On a wet tile saw the cutting head pivots on a fixed 20 mm shaft, and a plate welded to that shaft must hold the head's height and carry it when lowered. Take the shaft's axis as datum, x forward. An M8 clamping stud on the head lies at x = -61, level with the axis when the head is down, and swings 15 degrees downward as the head rises; it must stop there. The lowered head rests on the lower edge of its 4 mm side wall, 8 mm below the axis and available from x = 42 to 120, 1.5 mm inboard of the plate. The worst moment is 52 N·m. A 9 mm hose crosses at x = -33, 27 mm below the axis. Wet service; 3,000 a year.

One piece of 4 mm S235 does both jobs: laser cut, folded once, then welded to the shaft and powder coated with the frame.

The stud runs in an 8.4 mm wide arc slot of 61 mm radius. The slot's end meets the stud at 15 degrees. Its other end leaves about a degree spare, so with the head down the ear takes the load and the stud doesn't.

The ear is folded inward under the head's wall, from x = 44 to 66, with its top 8 mm below the axis. At a mean arm of 55 mm it carries 52 / 0.055 = 945 N. The fold's outer curve ends 6 mm from the plate's middle and the wall reaches to 7.5 mm, so it bears at about 6.75 mm and the stress in the fold is 945 x 6.75 / 58.7 = 109 MPa. The weakest place is the neck of plate just behind the ear, 15 mm deep and 4 mm thick. There the load's offset twists the plate with 945 x 6.75 = 6380 N·mm, a shear stress of 6380 / (0.28 x 15 x 4²) = 95 MPa, and the load itself adds 1.5 x 945 / 60 = 24 MPa. Together that equals 119 x 1.73 = 206 MPa in tension. Bending in the plate's own plane, 945 x 15 / 150 = 95 MPa, peaks at the neck's upper and lower edges. The twist's shear is still about three quarters there, 71 MPa, and together they equal √(95² + 3 x 71²) = 155 MPa, less than the 206 MPa at mid-depth. The neck stays below the 235 MPa yield, but with only 12% in hand.

A notch in the lower edge, rising to 17 mm below the axis, lets the hose through.

The part in CadQuery (millimetres):

```python
"""Lug. The clamp's slot, and an ear that the lowered head rests on"""

from math import cos, degrees, radians, sin
import cadquery as cq

PIVOT_Z = -4
PIVOT_D = 20
LUG_T = 4
CLAMP_ARM = 61
LIFT = 15
REST_X = (44, 66)
REST_Z = -12


def outline(*corners):
    """A polygon of corners (x, y), or (x, y, radius) where they are rounded."""
    points = [c[:2] for c in corners]
    sketch = cq.Sketch().polygon(points + points[:1])
    for x, y, r in (c for c in corners if len(c) == 3):
        sketch = sketch.reset().vertices(cq.selectors.NearestToPointSelector((x, y, 0))).fillet(r)
    return sketch.reset()


def polar(radius, angle):
    """The point at a radius and an angle in degrees about the pivot."""
    return radius * cos(radians(angle)), radius * sin(radians(angle))


t, (x0, x1), ear = LUG_T, REST_X, REST_Z - PIVOT_Z - LUG_T / 2
play, root = degrees(0.2 / CLAMP_ARM), ear - 1.5 * t  # the slot's end meets the knob's stud only with the head raised

start, end = 179, 179 + LIFT + 1 - play
middle = (start + end) / 2
inner, outer = CLAMP_ARM - 8.4 / 2, CLAMP_ARM + 8.4 / 2
openings = (
    cq.Workplane("XY")
    .circle(PIVOT_D / 2 + 0.05)
    .moveTo(*polar(outer, start))
    .threePointArc(polar(outer, middle), polar(outer, end))
    .tangentArcPoint(polar(inner, end), relative=False)
    .threePointArc(polar(inner, middle), polar(inner, start))
    .tangentArcPoint(polar(outer, start), relative=False)
    .close()
    .extrude(t)
)

plate = (
    cq.Workplane("XY")
    .placeSketch(outline(
        (x1, -32, 4), (x1, root - 1), (x0 - t, root - 1), (20, 20, 18), (-CLAMP_ARM - 15, 16, 12), (-CLAMP_ARM - 13, -32, 12),
        (-49, -32, 4), (-41, -17, 6), (-23, -17, 6), (-15, -32, 4),  # the feed hose passes in this notch
    ))
    .extrude(t)
    .cut(openings)
)

# the ear's section of bent sheet, with an inner radius of t
rest = (
    cq.Workplane("YZ")
    .workplane(offset=x0)
    .placeSketch(outline(
        (root - 1, 0), (ear - t / 2, 0, t), (ear - t / 2, -18),
        (ear + t / 2, -18), (ear + t / 2, t, 2 * t), (root - 1, t),
    ))
    .extrude(x1 - x0)
)

result = plate.union(rest)
```
